This part carries the wet cloth under the tail of a cleaning robot and spreads water into it. The owner pulls it off by hand for washing. Volume is 60,000 a year.

Datum: robot's centre on the floor, y to the rear, z up. The chassis' underside is at z 12. It has two windows, 3 × 9 mm, centred on x ±121, y 92. Beside each, on the outside, stands a ledge with its inner face at x ±122.5 and its top at z 20. Water drips from two nozzles at x ±91, y 72, whose tips are at z 10.5. An 8 mm magnet sits in the chassis at x 0, y 150, in a cup that ends at z 10.2; a matching magnet, 8 × 3, goes in your part.

The cloth is 5 mm thick, pressed to 4.5 between your part and the floor. Hook-and-loop tape holds it to your part's underside, and it peels off for washing. Stay inside radius 165 and behind y 60; a dimple under the chassis, down to z 10.2, reaches that far at x 0. Expect water, detergent and daily removal.

Water arrives at two points but has to wet the whole width, and the plate must come off without tools. ABS, injection moulded, stands the water and flexes enough for snap hooks.

The plate is a shallow tray, 281 mm wide, with a 2 mm floor at z 4.5. A rib at y 75 makes a gutter along its front edge, under both nozzles. Ten 1.2 mm holes, 28 mm apart, let the water through over 252 mm. Four ribs stiffen the rest.

Two hooks rise through the chassis' windows and catch the ledges. They are about 1.4 mm thick and bend 0.8 mm over a length of 14 mm: 1.5 × 1.4 × 0.8 / 14² = 0.9% strain, low enough for repeated use. Their barbs slope at 45 degrees, so a firm pull frees them. A slot in the floor under each barb lets the mould form it without a slide. The magnet's cup ends at z 10, 0.2 below its partner's, and holds up the tail. The magnet has 0.1 mm of play in its pocket and is pulled toward the open end, so it must be glued in.

The part in CadQuery (millimetres):

```python
"""Mop plate."""

import math
import cadquery as cq

DRAFT = 0.6
SIDES = (1, -1)
FLOOR = 12
NOZZLES = [(s * 91, 72) for s in SIDES]
MOP_Y = 68
MOP_R = 163.5
MOP_LOW = 4.5
MOP_HOOK, MOP_CATCH, MOP_MAGNET, MOP_MAGNET_Z = (121.5, 92), 20, (0, 150), (7, 11.2)
GUTTER_Y, SEEP_PITCH, SEEP_HOLES, SEEP_D = 75, 28, 10, 1.2
MAGNET = (8, 3)


def segment(radius, y0, r=2):
    """The part of a circle behind y0, with rounded corners."""
    x = math.sqrt(radius**2 - y0**2)
    return (
        cq.Sketch()
        .segment((-x, y0), (x, y0))
        .arc((x, y0), (0, radius), (-x, y0))
        .assemble()
        .vertices()
        .fillet(r)
    )


def rib(size, start, end, profile):
    """An upright square post with draft at the mop's hook, trimmed to an (x, z) profile seen along y."""
    x, y = MOP_HOOK
    trim = cq.Workplane("XZ").polyline([(x + u, z) for u, z in profile]).close().extrude(400, both=True)
    return (
        cq.Workplane("XY", origin=(x, y, start))
        .rect(size, size)
        .extrude(end - start, taper=DRAFT)
        .intersect(trim)
    )


def mop_window():
    """The room under the barb of a mop's hook, whose 45 degree ramp lets go at a pull of about 10 N."""
    barb = MOP_CATCH + 0.8
    ramp = [(0.7, MOP_LOW - 1), (3.4, MOP_LOW - 1), (3, barb), (1.8, barb), (0.9, barb - 0.9)]
    return rib(10, MOP_LOW - 1, barb + 1, ramp)


plate = (
    cq.Workplane("XY", origin=(0, 0, FLOOR))
    .placeSketch(segment(MOP_R, MOP_Y, r=12))
    .extrude(MOP_LOW - FLOOR, taper=DRAFT)
)
pocket = (
    cq.Workplane("XY", origin=(0, 0, FLOOR))
    .placeSketch(segment(MOP_R - 2, MOP_Y + 2, r=10))
    .extrude(MOP_LOW + 2 - FLOOR, taper=DRAFT)
)
plate = plate.cut(pocket)

# the gutter that takes the pump's water and lets it seep into the cloth all across, ribs, and the cup of the tail's magnet
rib_height = FLOOR - 0.3 - (MOP_LOW + 2)
gutter = (
    cq.Workplane("XY", origin=(0, GUTTER_Y + 0.7, MOP_LOW + 2))
    .rect(340, 1.4)
    .extrude(rib_height, taper=DRAFT)
    .intersect(cq.Workplane("XY").placeSketch(segment(MOP_R - 1, MOP_Y + 1, r=11)).extrude(FLOOR))
)
plate = plate.union(gutter)

seep_holes = (
    cq.Workplane("XY", origin=(0, NOZZLES[0][1] + 1, MOP_LOW))
    .rarray(SEEP_PITCH, 1, SEEP_HOLES, 1)
    .circle(SEEP_D / 2)
    .extrude(2)
)
plate = plate.cut(seep_holes)

for k in (-75, -25, 25, 75):
    y0, y1 = GUTTER_Y + 0.7, math.sqrt((MOP_R - 1) ** 2 - k * k)
    plate = plate.union(
        cq.Workplane("XY", origin=(k, (y0 + y1) / 2, MOP_LOW + 2))
        .rect(1.4, y1 - y0)
        .extrude(rib_height, taper=DRAFT)
    )

cup = (
    cq.Workplane("XY", origin=(*MOP_MAGNET, MOP_LOW + 2))
    .circle((MAGNET[0] + 3) / 2)
    .extrude(MOP_MAGNET_Z[0] + MAGNET[1] - (MOP_LOW + 2), taper=DRAFT)
)
magnet = (
    cq.Workplane("XY", origin=(*MOP_MAGNET, MOP_MAGNET_Z[0]))
    .circle((MAGNET[0] + 0.1) / 2)
    .extrude(MAGNET[1])
)
plate = plate.union(cup).cut(magnet)

# snap hooks
hook = rib(
    8,
    MOP_LOW,
    MOP_CATCH + 4,
    [(-0.7, MOP_LOW + 2), (1.8, MOP_LOW + 2), (1.8, MOP_CATCH + 1.2), (0.5, MOP_CATCH + 3.6), (-0.3, MOP_CATCH + 3.6)],
)
plate = plate.union(hook).union(hook.mirror("YZ"))
window = mop_window()
plate = plate.cut(window).cut(window.mirror("YZ"))

result = plate
```
